An airspeed sensor needs the still-air pressure at the side of a drone's body. Design the small port that brings it from the skin to a hose.

Take z = 0 at a flat seat inside the foam belly, with z up. A vertical 4.05 mm hole leads down from the seat to the outer skin, which it meets at z −13.3. The skin there is tilted 57 degrees from horizontal, and the port must end flush with it, or the reading will shift with speed. Above the seat there is a round niche 7 mm across.

A silicone hose, 2 mm bore and 4 mm outside, comes from above and is pushed on by 8 mm. It must stay on through vibration and hard landings, without a clip. No other load. Outdoor use, 0 to 40 °C, with some damp. Yearly need: 3,000.

Flushness and a firm hose grip decide this part. It is sawn from aluminium tube with its mitre and turned from both ends.

The 4 mm stem fills the hole with 0.05 mm left for glue. Its mouth is cut at 57 degrees through z −13.3, so it lies in the skin. The sharp point of that mitre is cut off square, 2.6 mm below the mouth's centre.

A collar 6 mm across and 2 thick rests on the seat and sets the depth; the 7 mm niche clears it. Above it the hose has 8 mm to hold: a 3 mm neck, then a barb of 3.7 mm that tapers to 2.7 at the tip. The tip is still 0.7 mm wider than the hose's bore, so a straight push won't start the hose: before the port is glued in, the hose's mouth is wetted with alcohol and worked over the tip, one edge first. The step behind the barb keeps the hose from creeping off. A straight 2 mm bore runs through, which leaves 0.5 mm of wall at the neck.

The model, in CadQuery:

```python
"""Static tube. Its z is counted from the collar's seat."""

import cadquery as cq

CENTRE_ROWS = [
    (0, -260, 142, 25.5, 0.48, 0.9, 13.5, 52, 0.48, 27, 0),
    (20, -253, 141, 24.5, 0.48, 0.92, 13.5, 52, 0.47, 26, 0),
    (31, -243, 140, 23, 0.47, 0.98, 12.5, 51, 0.46, 23, 0),
    (39, -222, 138, 22, 0.46, 0.96, 10.5, 44.5, 0.44, 15, 0),
    (46, -201, 134, 21, 0.43, 0.9, 5.5, 37, 0.39, 7, 0),
    (53, -178, 129, 19.5, 0.4, 0.8, 3, 29.5, 0.33, 3.5, 0),
    (63, -133, 123, 17, 0.35, 0.64, 2, 21, 0.26, 2, 0.8),
    (72, -95, 120, 15.3, 0.31, 0.54, 1.6, 12, 0.25, 1.6, 1.6),
    (80, -81, 119, 14.6, 0.28, 0.5, 1.6, 8.6, 0.27, 1.6, 1.9),
    (100, -73, 119, 14, 0.28, 0.5, 1.6, 7.6, 0.28, 1.6, 1.9),
    (160, -59, 121, 13, 0.28, 0.5, 1.6, 7.1, 0.28, 1.6, 1.7),
    (241, -41, 124, 11.7, 0.28, 0.5, 1.6, 6.4, 0.28, 1.6, 1.5)]
REFLEX_AT = 0.8      # share of the chord
NOSE_JOINT = -190
DROOP_FROM, DROOP = -80, 11
STATIC_AT = (-42.5, -88)
STATIC_SEAT = -31
STATIC_MITRE = 57
STATIC_STEM, STATIC_BORE, STATIC_COLLAR, STATIC_TIP = 4, 2, (6, 2), 2.6
BARB_L, BARB_NECK, BARB_D, BARB_CONE, BARB_LAND, BARB_TIP = 8, 3, 3.7, 3, 0.3, 2.7


def row_at(rows, at):
    """The row at a place between the given ones, on curves that never overshoot them."""
    k = min(max(sum(row[0] <= at for row in rows) - 1, 0), len(rows) - 2)
    step = rows[k + 1][0] - rows[k][0]
    t = (at - rows[k][0]) / step

    def slope(i, column):
        rates = [(b[column] - a[column]) / (b[0] - a[0]) for a, b in zip(rows[max(i - 1, 0):i + 1], rows[max(i, 1):i + 2])]
        return 2 * rates[0] * rates[-1] / (rates[0] + rates[-1]) if rates[0] * rates[-1] > 0 else 0

    return (at, *((1 + 2 * t) * (1 - t) ** 2 * rows[k][c] + t * t * (3 - 2 * t) * rows[k + 1][c]
                  + step * t * (1 - t) * ((1 - t) * slope(k, c) - t * slope(k + 1, c)) for c in range(1, len(rows[k]))))


def droop(y):
    """The chine sinks toward the nose."""
    return -DROOP * (min(y - DROOP_FROM, 0) / (NOSE_JOINT - DROOP_FROM)) ** 2


def foil_heights(row, u):
    """Back and belly of a section at the share u of its chord."""
    def ordinate(height, crest, power, tail):
        return height * (u / crest * (max(1 - u, 0) / (1 - crest)) ** (1 / crest - 1)) ** power + tail * u

    sag = ordinate(row[10], REFLEX_AT, 1 / (1 / REFLEX_AT - 1), 0)
    return ordinate(*row[3:7]) - sag, -ordinate(row[7], row[8], 0.5, row[9]) - sag


def centre_row(x):
    return row_at([(-CENTRE_ROWS[1][0], *CENTRE_ROWS[1][1:]), *CENTRE_ROWS], abs(x))


def skin_at(x, y):
    """Heights of the back and the belly at a place in plan."""
    row = centre_row(x)
    return [droop(y) + z for z in foil_heights(row, max((y - row[1]) / (row[2] - row[1]), 0))]


STATIC_MOUTH = round(skin_at(*STATIC_AT)[1] - STATIC_SEAT, 1)
STATIC_TOP = STATIC_COLLAR[1] + BARB_L

bore, stem, neck, (collar, thick), end = STATIC_BORE / 2, STATIC_STEM / 2, BARB_NECK / 2, STATIC_COLLAR, STATIC_MOUTH - STATIC_TIP
tube = (
    cq.Workplane("XZ")
    .polyline([
        (bore, end), (stem, end), (stem, 0), (collar / 2, 0), (collar / 2, thick), (neck, thick), (neck, STATIC_TOP - BARB_CONE - BARB_LAND),
        (BARB_D / 2, STATIC_TOP - BARB_CONE - BARB_LAND), (BARB_D / 2, STATIC_TOP - BARB_CONE), (BARB_TIP / 2, STATIC_TOP), (bore, STATIC_TOP)])
    .close()
    .revolve(360, (0, 0, 0), (0, 1, 0))
)
mitre = (
    cq.Workplane("XY", origin=(0, 0, STATIC_MOUTH))
    .transformed(rotate=(0, STATIC_MITRE, 0))
    .rect(20, 20)
    .extrude(-20)
)

result = tube.cut(mitre)
```
